This pipe carries half the gas of a 1.6 engine from the left end of a muffler to the rear of the car. From the middle of the muffler, x right, y rear, z up, in millimetres: the outlet tube's mouth is at -314, 77, 0 and faces left. Its bore is 42.8, and there's room for the pipe to go 60 deep.

The pipe's end belongs at -370, 343, -5, pointing rearwards and 17 degrees towards the middle of the car. Stay within 480 of the middle sideways, and clear of the muffler body, which ends at x = -305 and y = 142. The two tailpipes together must pass at least 1,735 mm².

It sees hot gas, condensate and road salt. We need 3,000 a year, and our tube bender wants one radius per pipe.

Half of 1,735 is 868 mm². Tube of 42.4 x 1.5 has a 39.4 bore, or 1,219 mm², and slips into the 42.8 socket with 0.4 play. It is aluminised DC01, for the salt and the wet gas.

Two bends take it from facing left to facing the rear: one of 81 degrees just past the socket, then one of 26 degrees back towards the car's middle. Both have a 75 centre-line radius, 1.8 times the tube, which a mandrel bender makes round with a single die. About 65 mm of straight between them gives the clamp a hold.

The first straight is 67 long: 60 in the socket and 7 outside, so the bend starts clear of the ring weld. At its widest the pipe reaches 427 from the middle, inside the 480.

It lies level up to the second bend, and the last leg drops 5 mm to the tip, so water runs out. A 0.3 chamfer takes the burr off both ends.

CAD program (OpenSCAD, mm):

```openscad
/*
Left tailpipe.

The origin is the centre of its end in the socket, at -254, 77, 0 from the middle of the muffler; the axes point the same way.
*/

$fn = 192;

LENGTH = 610;
COLLAR_H = 7;
RECESS = 10;  // depth of the cap's panel
PANEL_X = LENGTH / 2 - RECESS;
SOCKET = 60;  // each pipe (EN 10305-3, within 0.2) slips this deep into a tube whose bore a mandrel has sized
PIPE_T = 1.5;
OUTLET_Y = 77;
TAIL_D = 42.4;
WELD_LAND = 12;  // the outlet tube stands this far out of the neck of the muffler's end cap, for two ring welds
OUTLET_END = PANEL_X + COLLAR_H + WELD_LAND;
TAIL_R = 75;
TAIL_DROP = 5;  // they lie level, and their tips fall to shed water
TAIL_CHAMFER = 0.3;  // takes the burr off the cut ends
LEFT_TAIL = [
    [SOCKET - OUTLET_END, OUTLET_Y, 0],
    [-386, OUTLET_Y, 0],
    [-408, 222, 0],
    [-370, 343, -TAIL_DROP]
];
eps = 0.01;

function unit(v) = v / norm(v);

corners = [for (p = LEFT_TAIL) p - LEFT_TAIL[0]];
last = len(corners) - 1;
dirs = [for (i = [0 : last - 1]) unit(corners[i + 1] - corners[i])];

// angle of the bend at each corner, and the length it takes from the runs
turns = [for (i = [0 : last]) i == 0 || i == last ? 0 : acos(dirs[i - 1] * dirs[i])];
setbacks = [for (t = turns) TAIL_R * tan(t / 2)];

// straight rod between two points, with a chamfer on either end
module run(start, end, r, c1 = 0, c2 = 0) {
    d = end - start;
    h = norm(d);
    translate(start)
        rotate([0, acos(d.z / h), atan2(d.y, d.x)])
            hull() {
                cylinder(h = h, r1 = r - c1, r2 = r - c2);
                translate([0, 0, c1])
                    cylinder(h = h - c1 - c2, r = r);
            }
}

// rod bent from direction u to direction v
module bend(bend_start, u, v, angle, r) {
    n = unit(cross(u, v));
    x = cross(u, n);  // from the centre of the bend to its start
    c = bend_start - TAIL_R * x;
    multmatrix([
        [x.x, u.x, n.x, c.x],
        [x.y, u.y, n.y, c.y],
        [x.z, u.z, n.z, c.z],
        [0, 0, 0, 1]
    ])
        rotate_extrude(angle = angle)
            translate([TAIL_R, 0])
                circle(r = r);
}

// straight runs joined by tangent bends
module bar(r, chamfer = 0, over = 0) {
    for (i = [0 : last - 1])
        run(
            corners[i] + dirs[i] * (setbacks[i] - (i == 0 ? over : eps)),
            corners[i + 1] - dirs[i] * (setbacks[i + 1] - (i == last - 1 ? over : eps)),
            r,
            c1 = i == 0 ? chamfer : 0,
            c2 = i == last - 1 ? chamfer : 0
        );
    for (i = [1 : last - 1])
        bend(corners[i] - dirs[i - 1] * setbacks[i], dirs[i - 1], dirs[i], turns[i], r);
}

difference() {
    // outer rims of the two cut ends are chamfered
    bar(TAIL_D / 2, chamfer = TAIL_CHAMFER);
    bar(TAIL_D / 2 - PIPE_T, over = eps);
}
```
